On the front of a robot's tub sits a small hood with a distance sensor and a lamp. Design what carries the hood. Datum: the tub's front wall, in the middle, level with the hood's lower edge; x sideways, y forward, z up.

The wall has M5 threads at (±27, 22). Between them, at (0, 22), a lead comes out through a lock nut, 25.4 mm across its corners, whose thread stands 7 mm off the wall. The lead goes on into the hood.

The hood's open rear is 90 × 111 mm with 5 mm corners and lies at y 23. Its M3 screws come from the front at x ±39, z 6 and 105. A 5 mm lamp at (−16, 79) faces back over the tub, with its collar and leads inside the hood.

Guards further forward take the knocks, so it bears only the hood's weight. Wash water and ammonia reach it. 20 a year.

The hood starts 23 mm ahead of the wall, but only its lower part has anything to bolt to. So the piece is a plate 6 mm thick, as large as the hood, with a pad of 78 × 40 mm behind it that reaches the wall.

A 28 mm bore through plate and pad goes over the lock nut, and the lead runs on inside it, out of the wet. The two 5.5 mm bolt holes run through the pad's full 23 mm, so the bolts press on a solid column and can't bend the plate.

The hood's screws go into M3 inserts in holes 5 mm deep. The upper two leave 1 mm of plate behind them, so no water comes through. The lamp is glued into a 5.2 mm hole.

PETG stands the washing. Printed on its flat front face, the pad grows up from the plate without supports.

The model, in build123d:

```python
"""Nose back. A plate on a pad that lies against the tub; origin at the foot of the plate's front face."""

from build123d import *

M5_CLEAR = 5.5
TUB_L = 470
TUB_Y = TUB_L / 2
NOSE_W = 90
NOSE_Z = 92
NOSE_TOP = 203
NOSE_Y = 252
NOSE_BACK_T = 6
NOSE_H, NOSE_SEAM = NOSE_TOP - NOSE_Z, NOSE_Y + NOSE_BACK_T
NOSE_GLAND_Z = 114
NOSE_BOLT_X = 27
LAMP_AT = (-16, 171)
NOSE_SCREWS = [(a * (NOSE_W / 2 - 6), z) for a in (1, -1) for z in (6, NOSE_H - 6)]
UP = (0, 0, 1)
RIGHT = (1, 0, 0)
AHEAD = (0, 1, 0)
BEHIND = (0, -1, 0)
SIDES = (1, -1)
CUT = Mode.SUBTRACT


def at(point, way=UP, x=None):
    """A place whose z axis points along way."""
    return Plane(origin=point, x_dir=x or (AHEAD if way[0] else RIGHT), z_dir=way).location


def holes(places, d, depth):
    """Flat-bottomed holes that sink from the places."""
    with Locations(*places):
        Cylinder(d / 2, depth, align=(Align.CENTER, Align.CENTER, Align.MAX), mode=CUT)


def rounded(size, radius, plane=Plane.XY):
    with BuildSketch(plane) as sketch:
        RectangleRounded(size[0], size[1], radius)
    return sketch.sketch


def inset(size, by):
    return (size[0] - 2 * by, size[1] - 2 * by)


NOSE_BOLTS = [(s * NOSE_BOLT_X, NOSE_GLAND_Z) for s in SIDES]


def nose_outline(y, by=0):
    return rounded(inset((NOSE_W, NOSE_H), by), 5 - by, Plane(origin=(0, y, NOSE_H / 2), x_dir=RIGHT, z_dir=BEHIND))


pad = NOSE_SEAM - TUB_Y
with BuildPart() as part:
    extrude(nose_outline(0), NOSE_BACK_T)
    extrude(rounded((NOSE_W - 12, 40), 5, Plane(origin=(0, 0, NOSE_GLAND_Z - NOSE_Z), x_dir=RIGHT, z_dir=BEHIND)), pad)
    holes([at((0, 0, NOSE_GLAND_Z - NOSE_Z), AHEAD)], 28, pad)
    holes([at((x, 0, z - NOSE_Z), AHEAD) for x, z in NOSE_BOLTS], M5_CLEAR, pad)
    holes([at((x, 0, z), AHEAD) for x, z in NOSE_SCREWS], 4, 5)  # M3 inserts
    holes([at((LAMP_AT[0], 0, LAMP_AT[1] - NOSE_Z), AHEAD)], 5.2, NOSE_BACK_T)

result = part.part
```
